Rear wall of a welded plasma chamber, 200 x 200 mm inside and 220 x 212 outside. Positions in mm from its axis, seen from the front (x right, y up).

- Full vacuum, with a factor of two on yield; oxygen, argon, nitrogen and hydrogen plasma.
- Pump tube, 28 outside, welded in at (0, -53.9).
- Two electrode feedthroughs at (±59, -5): sleeve 14, outside flange 32 on an O-ring 19 x 2.5.
- Vacuum switch at (-88, 55): G1/8, 24 across flats, O-ring.
- Gas manifold outside, x ±50, y 76 to 111: O-rings round ports at (0, 91) and (-34, 91); M4 at (±17, 81) and (±17, 101), reaching in 4.5.
- Gas tube of 6 inside, plugged into the port at (0, 91).
- Inside M4 screws, reaching in 4: (±59, 49), (±59, -59), (0, 29), (0, -86).
- Earth screw M4 outside.
- No screw hole may leak.
- 200 a year.

Threads, more than pressure, set the thickness. A screw hole right through would be a leak, so all M4 holes are blind. The inner ones are 7 mm deep with the drill's point and the outer ones 8 mm, which leaves 3 and 2 mm of a 10 mm plate.

Strength then follows. At the 9.5 mm left under the seals, bending is 0.31 x 0.101 x 200²/9.5² = 14 MPa. Tripled for the ports it is 42 MPa, against a yield of some 205.

The plate is 316, which welds well and withstands the plasma gases. It is laser-cut, and ports and threads are milled and drilled. Welding would warp finished seal faces, so these are milled afterwards, as lands 0.5 mm deep. Each reaches 1 to 3 mm beyond its fitting; the manifold's runs out over the top edge, as the manifold does.

The pump tube's hole is 28.1 mm. The gas tube has a socket 6.1 mm wide and 6 mm deep, with a 4 mm bore behind it. Electropolishing leaves a smooth surface that is easy to pump down.

The model, in CadQuery:

```python
"""Chamber back."""

from math import radians, tan
import cadquery as cq

OUTLET_H = 200
CH_H = 150
CH_SIZE = 200
BEVEL = 0.5
PLATE_T, SIDE_T, BACK_T = 6, 10, 10  # sides and back take blind threads
CH_OUT_W, CH_OUT_H = CH_SIZE + 2 * SIDE_T, CH_SIZE + 2 * PLATE_T
WALL_SCREW_REACH, CH_EARTH_AT = 4, (-75, -70)
LAND_DEEP, LAND_RIM, LAND_R = 0.5, 3, 7  # every seal on the back lies on a land that is milled after welding
LAND_T = BACK_T - LAND_DEEP
VAC_SWITCH_AT = (-88, 55)
VAC_SWITCH_FLATS = 24
BUS_X = 59
BUS_Z = -5
BUS_SCREW_Z = 54
FEED_HOLE = 14.2
FEED_D = 32
GAS_TUBE_D = 6
GAS_TUBE_WALL = 1
GAS_Z = 91
GAS_BORE, GAS_SOCKET_D = GAS_TUBE_D - 2 * GAS_TUBE_WALL, GAS_TUBE_D + 0.1
GAS_PORT_SOCKET = 6
BAFFLE_SCREW_Z = (29, -86)
KF25 = (40, 26.2, 28, 24, 28)
KF_GAP = 3.9
KF_LEG = 50
KF25_SOCKET = KF25[2] + 0.1
PORT_Z = OUTLET_H - 2 * KF_LEG - KF_GAP - CH_H
STATION_PITCH = 34
MANIFOLD_W = 100
MANIFOLD_LOW = -15
STATION_X = (0, -STATION_PITCH, STATION_PITCH)  # gas A, gas B, vent
MANIFOLD_SCREWS = (STATION_PITCH, 20, 2, 2)
MANIFOLD_SCREW_REACH = 4.5
G18 = 9.73
PITCH = {3: 0.5, 4: 0.7, 5: 0.8, 6: 1}


def tapped(d, reach):
    """Tap drill, and the depths of thread and hole, for a screw that reaches so far in: the thread runs on past the tip, and the drill past the thread."""
    return round(d - PITCH[d], 1), round(reach + 1.7 * PITCH[d], 1), round(reach + 3.4 * PITCH[d], 1)


def tap(places, d, reach):
    """Blind threaded holes that end in the drill's point, each down from its place."""
    core, thread, drilled = tapped(d, reach)
    hole = (
        cq.Workplane("XZ")
        .polyline([
            (0, 0),
            (d / 2, 0),
            (d / 2, -thread),
            (core / 2, -thread),
            (core / 2, -drilled),
            (0, -drilled - core / 2 * tan(radians(20))),
        ])
        .close()
        .revolve(360, (0, 0), (0, 1))
        .solids()
        .val()
    )
    return places.eachpoint(lambda place: hole.moved(place), True)


def outside(depth):
    """The outer side, seen from outside: x runs the other way."""
    return cq.Workplane(cq.Plane((0, 0, -depth), (-1, 0, 0), (0, 0, -1)))


FEED_HOLES = [(x, BUS_Z) for x in (-BUS_X, BUS_X)]
GAS_PORTS = [(x, GAS_Z) for x in STATION_X[::2]]  # gas, vent
ROUND_LANDS = [*[(at, FEED_D + 2 * LAND_RIM) for at in FEED_HOLES], (VAC_SWITCH_AT, VAC_SWITCH_FLATS + 2 * LAND_RIM)]
MANIFOLD_LAND = (MANIFOLD_W / 2 + LAND_RIM, GAS_Z + MANIFOLD_LOW - LAND_RIM, CH_OUT_H / 2 + 2 * LAND_R)

part = (
    cq.Workplane("XY")
    .rect(CH_OUT_W, CH_OUT_H)
    .extrude(-BACK_T)
    .pushPoints([(0, PORT_Z)])
    .hole(KF25_SOCKET)
    .pushPoints([VAC_SWITCH_AT])
    .hole(G18)  # G1/8
    .pushPoints([(0, GAS_Z)])
    .cskHole(GAS_SOCKET_D, GAS_SOCKET_D + 2 * BEVEL, 90, depth=GAS_PORT_SOCKET)
)

# lands
for at, across in ROUND_LANDS:
    part = part.cut(cq.Workplane("XY", origin=(*at, -BACK_T)).circle(across / 2).extrude(LAND_DEEP))
half, low, high = MANIFOLD_LAND
part = part.cut(
    cq.Workplane("XY", origin=(0, (low + high) / 2, -BACK_T))
    .rect(2 * half, high - low)
    .extrude(LAND_DEEP)
    .edges("|Z")
    .fillet(LAND_R)
)

# holes from the lands
part = (
    part.copyWorkplane(outside(LAND_T))
    .pushPoints(FEED_HOLES)
    .cskHole(FEED_HOLE, FEED_HOLE + 2 * BEVEL, 90)
    .pushPoints(GAS_PORTS)
    .hole(GAS_BORE)
)

# threads
bus_screws = cq.Workplane("XY", origin=(0, BUS_Z, 0)).rarray(2 * BUS_X, 2 * BUS_SCREW_Z, 2, 2)
baffle_screws = cq.Workplane("XY").pushPoints([(0, z) for z in BAFFLE_SCREW_Z])
manifold_screws = outside(BACK_T).center(0, GAS_Z).rarray(*MANIFOLD_SCREWS)
earth_screw = outside(BACK_T).pushPoints([(-CH_EARTH_AT[0], CH_EARTH_AT[1])])

result = (
    part.cut(tap(bus_screws, 4, WALL_SCREW_REACH))
    .cut(tap(baffle_screws, 4, WALL_SCREW_REACH))
    .cut(tap(manifold_screws, 4, MANIFOLD_SCREW_REACH + LAND_DEEP))
    .cut(tap(earth_screw, 4, MANIFOLD_SCREW_REACH + LAND_DEEP))
)
```
